Fitters enter a substation through one outer door, and this part is its outer shell, 200 a year, for an opening 985 mm wide and 2224 mm high in a wall that must reach IP54 in driving rain. It closes flush; its edge presses a foam strip that sits on a stop 38 mm behind the wall's face and should be squeezed from 12 to 8 mm, and four hinges on the right, with flags 2.5 mm thick, reach 25 mm into the side gap. From the opening's middle and sill, a lock body of 84 x 132 mm sits 404.5 mm to the left and 1112 mm up, a name plate has rivets 208 x 80 mm apart about 1556 mm up, and a warning sign has two rivets 242 mm apart at 1270 mm and one at 1457 mm. Storms load it with 1.7 kN, and a liner 25 mm deep, with insulation, stiffens it from behind.

A tray gives a flat outer face and a rim for the seal from one sheet, so I fold all four edges of a 2 mm DC01 blank inward by 30 mm. That depth leaves 8 mm to the stop, just what the squeezed foam needs, and the narrow rim sinks into it along all four sides. Folds that end 5 mm short at the corners leave a slot about 4 mm wide, which lets rain past the foam into the leaf, and the door misses IP54. So mine run on until they meet, and before the door is painted each corner is welded tight over the full 30 mm and ground flush. The side fold also gives the hinges' 25 mm flags a face to be welded to, and the liner fits within the rim.

The tray measures 979 x 2212 mm. The gap is 3 mm at the sides, which takes a 2.5 mm hinge flag, and 6 mm at sill and head.

The lock's cutout is 84.5 x 132.5 mm, 0.25 mm larger than its body on each side. Seven 4.3 mm holes take the rivets of plate and sign. All of them are laser cut with the outline, so nothing has to be marked out on the finished door. It is painted after hinges and liner are welded on.

CAD program (OpenSCAD, mm):

```openscad
// End leaf, seen from outside: X to the right, Y inward from its outer face, Z up from its middle, which lies 1112 above the sill.
// HEAD, FLOOR and the heights ending in _Z count from the foundation, 130 below the sill.

$fn = 96;

WIDTH = 2200;
CHANNEL_H = 126;
FLOOR_T = 4;
FLOOR = CHANNEL_H + FLOOR_T;
SKIN = 2;
BEND = 3;
RIVET_HOLE = 4.3;
HEAD = 2354;  // top of the door opening
POST_END = 165;  // leg of the corner posts
END_BAY = [-50, WIDTH / 2 - POST_END];
END_W = END_BAY[1] - END_BAY[0];
GAP = 3;
SILL_GAP = 6;
LEAF_D = 30;
TALL_Z = (FLOOR + HEAD) / 2;  // middle of the leaf, and of its lock
TALL_H = HEAD - FLOOR;
LOCK_IN = 85;
ROOM_PLATE_Z = 1686;
SIGN_RIVETS = [[-121, 0], [121, 0], [0, 187]];
SIGN_Z = 1400;
PLATE_RIVETS = [208, 80];
POCKET_W = 76;
POCKET_H = 124;
LOCK_CUTOUT = [POCKET_W + 8.5, POCKET_H + 8.5, 8];
eps = 0.01;

function about(size, middle = 0) = [middle - size / 2, middle + size / 2];

function grid(us, vs) = [for (u = us, v = vs) [u, v]];

function plate_rivets(z) = grid(about(PLATE_RIVETS[0]), about(PLATE_RIVETS[1], z));

function sign_rivets(z) = [for (p = SIGN_RIVETS) [p[0], z + p[1]]];

// X of a place at some distance from a leaf's free edge. hand is 1 with the hinges on the right.
function free_edge(bay, hand, inset) = -hand * (bay / 2 - GAP - inset);

module rounded_rectangle(w, h, r) {
    offset(r) square([w - 2 * r, h - 2 * r], center = true);
}

// Trough with round lower corners, its bottom at y and its rim at top.
module trough(w, y, top, r) {
    hull() {
        for (x = [r - w / 2, w / 2 - r])
            translate([x, y + r]) circle(r);
        translate([-w / 2, y + r]) square([w, top - y - r]);
    }
}

// Solid that two crossing troughs share, its front at y and its back at top.
module crossed_troughs(w, h, y, top, r) {
    intersection() {
        linear_extrude(h + 2 * eps, center = true)
            trough(w, y, top, r);
        rotate([0, 90, 0])
            linear_extrude(w + 2 * eps, center = true)
                trough(h, y, top, r);
    }
}

// A rectangular tray that faces the front, with its folds inward. They meet at the corners, which are welded tight and ground flush.
module pan(w, h, t, depth, r = BEND) {
    difference() {
        crossed_troughs(w, h, 0, depth, r + t);
        crossed_troughs(w - 2 * t, h - 2 * t, t, depth + eps, r);
    }
}

// Cuts a sketch in (x, z) through the skin.
module through_skin() {
    translate([0, SKIN + eps, 0])
        rotate([90, 0, 0])
            linear_extrude(SKIN + 2 * eps)
                children();
}

bay = END_W;
high = TALL_H;
hand = 1;
rivets = concat(plate_rivets(ROOM_PLATE_Z - TALL_Z), sign_rivets(SIGN_Z - TALL_Z));

difference() {
    pan(bay - 2 * GAP, high - 2 * SILL_GAP, SKIN, LEAF_D);
    through_skin() {
        for (p = rivets)
            translate(p) circle(d = RIVET_HOLE);
        translate([free_edge(bay, hand, LOCK_IN), 0])
            rounded_rectangle(LOCK_CUTOUT[0], LOCK_CUTOUT[1], LOCK_CUTOUT[2]);
    }
}
```
